- End cover of a robot arm's joint; it comes off for service.
- Datum: joint axis and the lowest point of the housing's rim; heights upward.
- Housing: 150 mm across, wall 5 mm. Its rim rises in a shallow arc from 0 on one side to 41 mm on the other, the high side; seen from the side, the arc crosses the joint axis at 13.7 mm.
- Four lugs with M3 threads on a 68 mm radius, 45° to each side of the high and low points. Their tops follow the rim's arc; the threads begin in small spot faces at 27 mm on the high side and 1 mm on the low side, and are 7.5 mm deep.
- A 1 mm rubber gasket lies on the rim and the lugs and must be squeezed by about 0.15 mm.
- Inside, a 90 mm circuit board ends at 18 mm; wires loop up to 48 mm within 24 mm of the axis.
- Splashes (IP54), daily wiping, light knocks.
- Yearly need: 200.

A domed shell with a curved edge, 200 times a year, is awkward to machine and natural to mould. ABS takes knocks, and its colour goes right through, so scratches show little.

The wall is 2.5 mm. The dome's top is 52 mm above the datum and its inner face at 49.5 mm, just over the wire loop. It is crowned by 4 mm, which stiffens it and lets water run off.

The edge follows the housing's arc, 0.85 mm above it, which squeezes the gasket by the 0.15 mm asked. The mould parts along this edge, so no parting line crosses the visible face.

Each M3 x 12 screw sits in a 6.6 mm well with about 2.7 mm of plastic under the middle of its head. The edge slopes, so at the two high screws this thins to 1.5 mm under one side of the head. The bosses press on the gasket over the lugs. Nothing solid stops the cap, so the screws need a set torque. The bosses run into the outer wall, and walls and wells have 0.75° of draft.

CAD program (CadQuery, mm):

```python
"""Large cap. Z = 0 is the output end of the housing; the brief's datum, the lowest point of the rim, lies at Z = 123."""

import math
import cadquery as cq

GASKET = 1
SQUEEZE = 0.15
CAP_WALL = 2.5
MOULD_DRAFT, CAP_WELL = 0.75, 6.6
CAP_GRIP = 6
CAP_BOSS = 9
SPOT = 2

# base and shoulder
barrel, rim, top, crown, cap_r = 150, (123, 164), 175, 4, 6
lug, lugs = (68, 6), (45, 135, 225, 315)


def polar(r, angle, z=0):
    return r * math.cos(math.radians(angle)), r * math.sin(math.radians(angle)), z


def rim_arc():
    """Centre x, centre z and radius of the arc on which the cap parts from the housing: low at the back, high over the port."""
    r, rise = barrel / 2, rim[1] - rim[0]
    arc = cq.Edge.makeThreePointArc(
        cq.Vector(-r, rim[0], 0), cq.Vector(0, rim[0] + rise / 3, 0), cq.Vector(r, rim[1], 0))
    centre = arc.arcCenter()
    return centre.x, centre.y, arc.radius()


def above_rim(lift):
    x, z, radius = rim_arc()
    return cq.Workplane("XZ").center(x, z).circle(radius - lift).extrude(barrel, both=True)


def lug_seats():
    """The spot faces of the cap's screws."""
    x, z, radius = rim_arc()
    return [(u, v, round(z - math.sqrt(radius ** 2 - (u - x) ** 2) - SPOT)) for u, v, _ in (polar(lug[0], a) for a in lugs)]


def dome(wall):
    low, high = rim[0] - 5, top - wall - crown
    foot, r = (barrel / 2 - wall - (z - rim[0]) * math.tan(math.radians(MOULD_DRAFT)) for z in (low, high))
    return (
        cq.Workplane("XZ")
        .moveTo(0, top - wall)
        .radiusArc((r, high), (r * r + crown ** 2) / (2 * crown))
        .lineTo(foot, low)
        .lineTo(0, low)
        .close()
        .revolve(360, (0, 0, 0), (0, 1, 0))
        .faces("%CONE").edges(">Z")
        .fillet(cap_r - wall / 2)
    )


def drafted(d, high, position):
    """A round feature of a moulding that widens upward from the given position."""
    return cq.Solid.makeCone(d / 2, d / 2 + high * math.tan(math.radians(MOULD_DRAFT)), high, cq.Vector(*position))


bosses = (
    cq.Workplane("XY", origin=(0, 0, rim[0] - 6))
    .polarArray(lug[0] + 10, lugs[0], 360, len(lugs))
    .slot2D(20 + CAP_BOSS, CAP_BOSS)
    .extrude(top - rim[0] + 6, taper=-MOULD_DRAFT)
)
room = dome(CAP_WALL).cut(bosses)
cap = dome(0).cut(room).intersect(above_rim(GASKET - SQUEEZE))

for x, y, z in lug_seats():
    cap = cap.cut(drafted(CAP_WELL, top - rim[0], (x, y, z + CAP_GRIP)))
    cap = cap.cut(cq.Solid.makeCone(1.65, 1.85, 2 * CAP_GRIP, cq.Vector(x, y, z - CAP_GRIP)))

result = cap
```
